Between the front hood and the drive housing of a vacuum pump, a warm aluminium frame needs a cover that keeps hands off it and leads the fan's air along it, day and night, in rooms at 5 to 40 °C. In mm from the shaft axis at the housing's front flange, the frame is 128 in diameter at the inlet and tapers to 125.3 at its rear end, 10 ahead, with fins to 70 up and foot rails to 52 each side; it already bears a 30 mm upright inlet, 88 ahead, when the cover slides on from behind. The flange then follows, 132.6 wide, from 71.8 down to 73.8 up, with 5 mm holes 59.5 to each side, 69 up and 67 down, and a handle 87 wide that rises 4 ahead of it; a plug 61 ahead, on the right seen from the front, takes a 14 mm socket, the hood ends 97 ahead, and 3,000 covers are needed yearly.

Since the frame stands on rails and the cover comes from behind, I make it an inverted U. Its underside is open 116 mm at the front and 106 mm at the rear, so the rails pass. The sides clear the round frame by little more than 1 mm, and the air runs through the corners between round and square.

It is injection moulded in flame-retardant PC-ABS, 2.5 mm thick. One degree of draft takes the width from 136 mm at the hood to 132.6 mm, flush with the flange.

A notch 31.6 mm wide, open to the front, slides past the inlet with 0.8 mm on each side. A second one, 90 mm wide and open to the rear, lets the handle in with the housing. As both run out to an edge, the two mould halves form them. Only the 21 mm hole for the socket needs a slide.

The second notch starts 10 mm ahead of the flange, so that the roof covers the frame to its end. The handle reaches 7.5 mm ahead, which leaves 2.5 mm between them. A notch that started 33 mm ahead would bare the last 23 mm of the frame, with fins 5 mm below the roof's top, to a hand at the handle.

Four bosses at the rear, 8 mm thick and 14 mm long, take tapping screws through the flange. The cover is 96.5 mm long, which leaves 0.5 mm to the hood.

CAD program (FreeCAD, mm):

```python
"""Cover.

x runs rearwards from the cover's front edge, 96.5 ahead of the housing's flange; z runs up from the floor, 97 below the shaft axis.
FACE_X, INLET_X, SIDE_X, HUB_X, CASE_X, COVER_X and NOTCH_X count from the hood's front, 195 ahead of the flange.
"""

import math
import FreeCAD as App
import Part
from FreeCAD import Vector

AXIS_Z = 97


def slope(degrees):
    return math.tan(math.radians(degrees))


FACE_X = 83
INLET_X = 107
FRAME_L = 102
SIDE_X = 134
HUB_T = 10
HUB_X = FACE_X + FRAME_L
CASE_X = HUB_X + HUB_T
SHELL = 2.5
INLET_GAP = 31.6
COVER_X, COVER_W, COVER_Z, COVER_R, COVER_DRAFT, COVER_OPEN, SIDE_HOLE = 98.5, 136, (23.5, 172.5), 8, 1, 116, 21
NOTCH_X, NOTCH_W, TONGUE = HUB_X, 90, (22, 6)  # the roof covers the frame to its end
COVER_SCREWS, COVER_BOSS = [(y, z) for y in (59.5, -59.5) for z in (166, 30)], (8, 14)
COVER_L = CASE_X - COVER_X


def pins(places, x, d, length, angle):
    """Drafted pins along x, from the plane x."""
    end = d / 2 - abs(length) * slope(angle)
    return [Part.makeCone(d / 2, end, abs(length), Vector(x, y, z), Vector(length, 0, 0)) for y, z in places]


def rounded_end(x, centres, radius):
    """A rectangle with round corners in the plane x, from the centres of its corners."""
    arcs = []
    for i, (y, z) in enumerate(centres):
        angles = [math.radians(90 * i + a) for a in (0, 45, 90)]
        arcs.append([Vector(x, y + radius * math.cos(a), z + radius * math.sin(a)) for a in angles])
    edges = []
    for i, arc in enumerate(arcs):
        edges.append(Part.Arc(*arc).toShape())
        edges.append(Part.LineSegment(arc[2], arcs[(i + 1) % 4][0]).toShape())
    return Part.Wire(edges)


def drafted_box(width, heights, radius, x, length, angle):
    """A box with round edges along x, from the plane x."""
    y = width / 2 - radius
    bottom, top = heights[0] + radius, heights[1] - radius
    centres = [(y, top), (-y, top), (-y, bottom), (y, bottom)]
    start = rounded_end(x, centres, radius)
    end = rounded_end(x + length, centres, radius - length * slope(angle))
    return Part.makeLoft([start, end], True, True)


def prism(points, z, height):
    """A polygon in the plane z, extruded upwards."""
    corners = [Vector(x, y, z) for x, y in points]
    return Part.Face(Part.makePolygon(corners + corners[:1])).extrude(Vector(0, 0, height))


def hollowed(body, *cuts):
    for cut in cuts:
        body = body.cut(cut)
    return body.removeSplitter()


def cover_parts():
    """Outside, room, openings from the back, notches from the front, and the side hole."""
    low, high = COVER_Z
    room = drafted_box(COVER_W - 2 * SHELL, (low + SHELL, high - SHELL), COVER_R - SHELL, 0, COVER_L, COVER_DRAFT)
    for boss in pins(COVER_SCREWS, COVER_L - COVER_BOSS[1], COVER_BOSS[0], COVER_BOSS[1], -1):
        room = room.cut(boss)

    x, (wide, long) = NOTCH_X - COVER_X, TONGUE
    half = [(x + long, wide / 2), (x, wide / 2 + 1), (x, NOTCH_W / 2), (COVER_L + 2, NOTCH_W / 2 + 2)]
    notch = prism(half + [(px, -py) for px, py in reversed(half)], 0, 10)
    notch = notch.makeFillet(2, [e for e in notch.Edges if e.BoundBox.ZLength > 1 and e.CenterOfMass.x < COVER_L])
    notch.Placement = App.Placement(Vector(0, 0, high - 1), App.Rotation(Vector(0, 1, 0), 4))
    openings = notch.multiFuse(pins(COVER_SCREWS, COVER_L + 0.5, 3.5, -COVER_BOSS[1] - 1, 0.5))

    inlet = Part.makeCylinder(INLET_GAP / 2, 40, Vector(INLET_X - COVER_X, 0, high - 5))
    inlet = inlet.fuse(prism([
        (-1, -INLET_GAP / 2 - 0.5),
        (INLET_X - COVER_X + 1, 0.05 - INLET_GAP / 2),
        (INLET_X - COVER_X + 1, INLET_GAP / 2 - 0.05),
        (-1, INLET_GAP / 2 + 0.5),
    ], high - 5, 40)).removeSplitter()
    notches = inlet.fuse(drafted_box(COVER_OPEN, (low - 40, low + 10), 6, 0, COVER_L, 3))

    hole = Part.makeCone(SIDE_HOLE / 2 - 0.1, SIDE_HOLE / 2 + 0.8, 25,
                         Vector(SIDE_X - COVER_X, 4 - COVER_W / 2, AXIS_Z), Vector(0, -1, 0))
    return drafted_box(COVER_W, COVER_Z, COVER_R, 0, COVER_L, COVER_DRAFT), room, openings, notches, hole


result = hollowed(*cover_parts())
Part.show(result)
```
